Joins a multicopter's folding arm to its hinge. Datum: the vertical hinge axis at arm mid-height; x outward, y toward the lock.

- Arm: tube on y 25, root 27.6 x 39.6 mm with faceted corners, from x 13; an M4 nut in each side at x 24.5. Its bend starts at x 88.5.
- Hinge body: fork 28.3 mm high, 8 mm pin, two bushes (10 mm seat, 8 long, 1 mm flange). Front face at x 8.5; an opening behind it spans y 13 to 34.7.
- Lock: a sprung pin along y at x 0.5, tapered 8° a side, 4.5 mm thick at its end, which lies at y 28.7 when home and at y 31.7 until its knob is screwed down. It must be lifted as the arm opens, then pull the arm inward.
- Loads: 34 N m from thrust, 2.75 N m about the hinge, 560 N from the lock.
- A 14 x 7 mm plug passes into the arm.
- Folds 130° away from the lock, until the lug meets the fork's floor, the stop face at x -8.5. Outdoors. 360 a year.

The hinge moment sets the lug. At 26 mm high it puts the bushes' centres 19 mm apart, so 34 N m becomes 1.8 kN on each, or 25 MPa. Lug, tongue and tube socket must stay true to each other, so all are milled from one block of 7075.

A tongue 14 mm high and 9 mm thick enters the hinge body. Its ramped nose lifts the lock pin. Its 7 mm hole leans 8°, so one side lies along the pin's taper and the pin draws the arm in. A land 20 mm high, standing 0.5 mm proud, then meets the hinge body as the open stop.

The socket has 0.1 mm of play a side. Slits above and below let two bands, 3.1 mm thick with four M2.5 screws, grip the tube. Side holes take the M4 screws. A cable way of 10.8 x 24 mm beside the tongue passes the plug upright.

CAD program (FreeCAD, mm):

```python
"""Arm collar, with the arm open. The origin is on the aircraft's centre line at arm mid-height, so the hinge axis stands at x 353.5, y -25."""

import math
import FreeCAD as App
import Part
from FreeCAD import Vector

CLEAR = {2.5: 2.9, 3: 3.4, 4: 4.5, 5: 5.5}
TIP_R = 362
KNUCKLE_R = 8.5
FOLD = 130                           # the folded aircraft goes into its 903 mm case
PIVOT_X, PIVOT_Y = TIP_R - KNUCKLE_R, -25
HINGE_HALF = 18.7
LUG_H = 26
WAY_FILLET = 4.5
HINGE_PIN_D = 8
PIN_PLAY = 0.04
ARM_BUSH = (HINGE_PIN_D, 10, 8, 15, 0.02)
LATCH_X, TONGUE_Y, TONGUE_H = 354, (0, 9), 14
TONGUE_RAMP, TONGUE_NOSE = 349, (340, 1.2)                # the ramp lifts the lock pin, so that the arm clicks in
LAND_H = 20                          # the collar's land is the open arm's stop, and the lock clamps it on the hinge body
BARREL_IN = 9
LOCK_D, LOCK_TAPER, LOCK_TAPER_L, LOCK_HOLE = 6.5, 8, 7, 7       # pin, its taper's angle a side and length; the hole in the tongue, which leans by that angle
LOCK_TRAVEL = 6
ARM_W = 28
ARM_H = 40
ARM_SIDE = 3
ARM_CHAMFER, ARM_CORNER = 5, 4       # a facet on each corner, and the radius of its edges
COLLAR_START = TIP_R + 0.5
ARM_START = 366.5
COLLAR_END, COLLAR_WALL, BAND_PROUD, BANDS, BAND_W = 401, 2, 1, (386.5, 397.5), 7
EAR_W, EAR_TOP, EAR_SCREW, SLIT, SLIT_END, SOCKET_PLAY = 10, 28.3, 25.4, 2, 372, 0.2
ROOT_SCREW_X, EAR_ROOT, SPOT_FACE = 378, 3.1, {2.5: 5, 4: 9}
ROOT_CUT = 0.2
COLLAR_WAY_EDGE = -0.2               # the cable way runs from beside the tongue to the arm's bore, and covers the tube's cut end
COLLAR_WAY = (ARM_W / 2 - ARM_SIDE + COLLAR_WAY_EDGE, 24)
COLLAR_WAY_Y = COLLAR_WAY_EDGE - COLLAR_WAY[0] / 2


def sin(angle):
    return math.sin(math.radians(angle))


def cos(angle):
    return math.cos(math.radians(angle))


def tan(angle):
    return math.tan(math.radians(angle))


def turned(point, angle):
    x, y = point
    return x * cos(angle) - y * sin(angle), x * sin(angle) + y * cos(angle)


def joined(corners):
    """A face with lines between its corners; each corner is one point, or the start, middle and end of an arc."""
    edges = []
    for last, corner in zip([corners[-1]] + corners[:-1], corners):
        if last[-1].distanceToPoint(corner[0]) > 1e-6:
            edges.append(Part.LineSegment(last[-1], corner[0]).toShape())
        if len(corner) == 3:
            edges.append(Part.Arc(*corner).toShape())
    return Part.Face(Part.Wire(edges))


def outline(points, radii=0):
    """A polygon; radii is one radius for all its corners, or one for each."""
    radii = radii if isinstance(radii, (list, tuple)) else [radii] * len(points)
    points = [Vector(x, y, 0) for x, y in points]
    corners = []
    for i, (point, radius) in enumerate(zip(points, radii)):
        if not radius:
            corners.append([point])
            continue
        back = (points[i - 1] - point).normalize()
        ahead = (points[(i + 1) % len(points)] - point).normalize()
        half = back.getAngle(ahead) / 2
        reach = radius / math.tan(half)
        middle = (back + ahead).normalize() * (radius / math.sin(half) - radius)
        corners.append([point + back * reach, point + middle, point + ahead * reach])
    return joined(corners)


def octagon(x, y, facet, corner):
    half = [(x - facet, -y), (x, facet - y), (x, y - facet), (x - facet, y)]
    return outline(half + [(-a, -b) for a, b in half], corner)


def arm_section(grow=0, corner=None):
    return octagon(ARM_W / 2 + grow, ARM_H / 2 + grow, ARM_CHAMFER + grow * (1 - tan(22.5)), corner or ARM_CORNER + grow)


def band_section():
    """A band of the collar, with a clamp ear above and below."""
    a, b, r = ARM_W / 2 - ARM_CHAMFER - ARM_CORNER * tan(22.5), ARM_H / 2 - ARM_CORNER, ARM_CORNER + COLLAR_WALL + BAND_PROUD
    x = EAR_W / 2 + EAR_ROOT
    y = b + math.sqrt((r + EAR_ROOT) ** 2 - (x - a) ** 2)
    lean = math.degrees(math.atan2(y - b, x - a))

    def arc(cx, cy, radius, start, end):
        return [Vector(cx + radius * cos(t), cy + radius * sin(t), 0) for t in (start, (start + end) / 2, end)]

    quarter = [
        arc(ARM_W / 2 - ARM_CORNER, ARM_H / 2 - ARM_CHAMFER - ARM_CORNER * tan(22.5), r, 0, 45),
        arc(a, b, r, 45, lean),
        arc(x, y, EAR_ROOT, lean + 180, 180),                  # the ears' round roots
        arc(EAR_W / 2 - 0.8, EAR_TOP - 0.8, 0.8, 0, 90),
    ]
    half = quarter + [[Vector(-p.x, p.y, 0) for p in reversed(corner)] for corner in reversed(quarter)]
    return joined(half + [[Vector(-p.x, -p.y, 0) for p in corner] for corner in half])


def along_arm(section, start, length):
    """Extrudes a section, drawn in y and z, along x."""
    section = section.copy()
    section.Placement = App.Placement(Vector(start, 0, 0), App.Rotation(Vector(1, 1, 1), 120))
    return section.extrude(Vector(length, 0, 0))


def upright(face, height):
    """Extrudes a face along z, half the height each way."""
    return face.translated(Vector(0, 0, -height / 2)).extrude(Vector(0, 0, height))


def lug():
    """The collar's lug. Its flat heel lands on the hinge body's stop face when the arm is folded, and its round back leads the cables into the collar."""
    def on_eye(angle, along, radius=KNUCKLE_R):
        x, y = turned((radius, along), angle)
        return PIVOT_X + x, PIVOT_Y + y

    side, r, way = -ARM_W / 2 - COLLAR_WALL, KNUCKLE_R - 0.3, COLLAR_WAY_Y - COLLAR_WAY[0] / 2
    eye = Part.makeCylinder(r, LUG_H, Vector(PIVOT_X, PIVOT_Y, -LUG_H / 2))
    web = outline([(PIVOT_X, PIVOT_Y - r), on_eye(FOLD - 180, 1), on_eye(FOLD - 180, 6), (TIP_R + 9, side), (TIP_R + 12, side), (TIP_R + 12, side + 1),
                   (ARM_START, side + 1), (ARM_START, way), (PIVOT_X + 3, way), on_eye(130, 0, r - 0.05)], [0, 0, 0, 4.2, 0, 0, 0, 0, 8, 0])
    return eye.fuse(upright(web, LUG_H)).removeSplitter()


LOCK_NOSE = -BARREL_IN - LOCK_TRAVEL
LOCK_NOSE_R = (LOCK_D - PIN_PLAY) / 2 - LOCK_TAPER_L * tan(LOCK_TAPER)
TONGUE_HOLE_X = LATCH_X - LOCK_NOSE_R - (TONGUE_Y[1] - HINGE_HALF - LOCK_NOSE) * tan(LOCK_TAPER) + LOCK_HOLE / 2 / cos(LOCK_TAPER)       # its inner side lies along the pin's taper
TONGUE_HOLE_WAY = Vector(sin(LOCK_TAPER), -cos(LOCK_TAPER), 0)

inner, outer = TONGUE_Y
collar = along_arm(arm_section(COLLAR_WALL), COLLAR_START, COLLAR_END - COLLAR_START)
for x in BANDS:
    collar = collar.fuse(along_arm(band_section(), x - BAND_W / 2, BAND_W))
collar = collar.fuse(lug())
tongue = outline([(TONGUE_NOSE[0], inner), (COLLAR_START, inner), (COLLAR_START, outer), (TONGUE_RAMP, outer), TONGUE_NOSE], [0, 0, 0, 3, 0])
collar = collar.fuse(upright(tongue, TONGUE_H))
land = Part.makeBox(COLLAR_START - TIP_R, ARM_W / 2 + COLLAR_WALL - inner, LAND_H, Vector(TIP_R, inner, -LAND_H / 2))
collar = collar.fuse(land).removeSplitter()

socket = arm_section(SOCKET_PLAY / 2 - ROOT_CUT, ARM_CORNER + SOCKET_PLAY / 2)
collar = collar.cut(along_arm(socket, ARM_START, COLLAR_END - ARM_START)).removeSplitter()
end = max(collar.Faces, key=lambda face: face.CenterOfMass.x)
mouth = [edge for wire in end.Wires if not wire.isSame(end.OuterWire) for edge in wire.Edges]
collar = collar.makeChamfer(0.4, mouth)

# cable way
w, h = COLLAR_WAY[0] / 2, COLLAR_WAY[1] / 2
cable_way = outline([(COLLAR_WAY_Y - w, -h), (COLLAR_WAY_Y + w, -h), (COLLAR_WAY_Y + w, h), (COLLAR_WAY_Y - w, h)], WAY_FILLET)
collar = collar.cut(along_arm(cable_way, COLLAR_START, ARM_START - COLLAR_START))
collar = collar.cut(Part.makeBox(COLLAR_END - SLIT_END, SLIT, 2 * EAR_TOP, Vector(SLIT_END, -SLIT / 2, -EAR_TOP)))

bush_r = ARM_BUSH[1] / 2
collar = collar.cut(Part.makeCylinder(bush_r, LUG_H, Vector(PIVOT_X, PIVOT_Y, -LUG_H / 2)))
collar = collar.cut(Part.makeCone(bush_r, bush_r + 0.3, 0.3, Vector(PIVOT_X, PIVOT_Y, LUG_H / 2 - 0.3)))

depth = outer - inner + 1
collar = collar.cut(Part.makeCylinder(LOCK_HOLE / 2, 2 * depth, Vector(TONGUE_HOLE_X, outer, 0) - TONGUE_HOLE_WAY * depth, TONGUE_HOLE_WAY))
collar = collar.cut(Part.makeCylinder(CLEAR[4] / 2, 2 * ARM_W, Vector(ROOT_SCREW_X, -ARM_W, 0), Vector(0, 1, 0)))

for x in BANDS:
    for z in (EAR_SCREW, -EAR_SCREW):
        seat = Vector(x, EAR_W / 2, z)
        collar = collar.cut(Part.makeCylinder(2.5 / 2, EAR_W + 1, seat, Vector(0, -1, 0)))
        collar = collar.cut(Part.makeCylinder(CLEAR[2.5] / 2, EAR_W / 2, seat, Vector(0, -1, 0)))
        collar = collar.cut(Part.makeCylinder(SPOT_FACE[2.5] / 2, ARM_W / 2, seat, Vector(0, 1, 0)))

result = collar.removeSplitter()
Part.show(result)
```
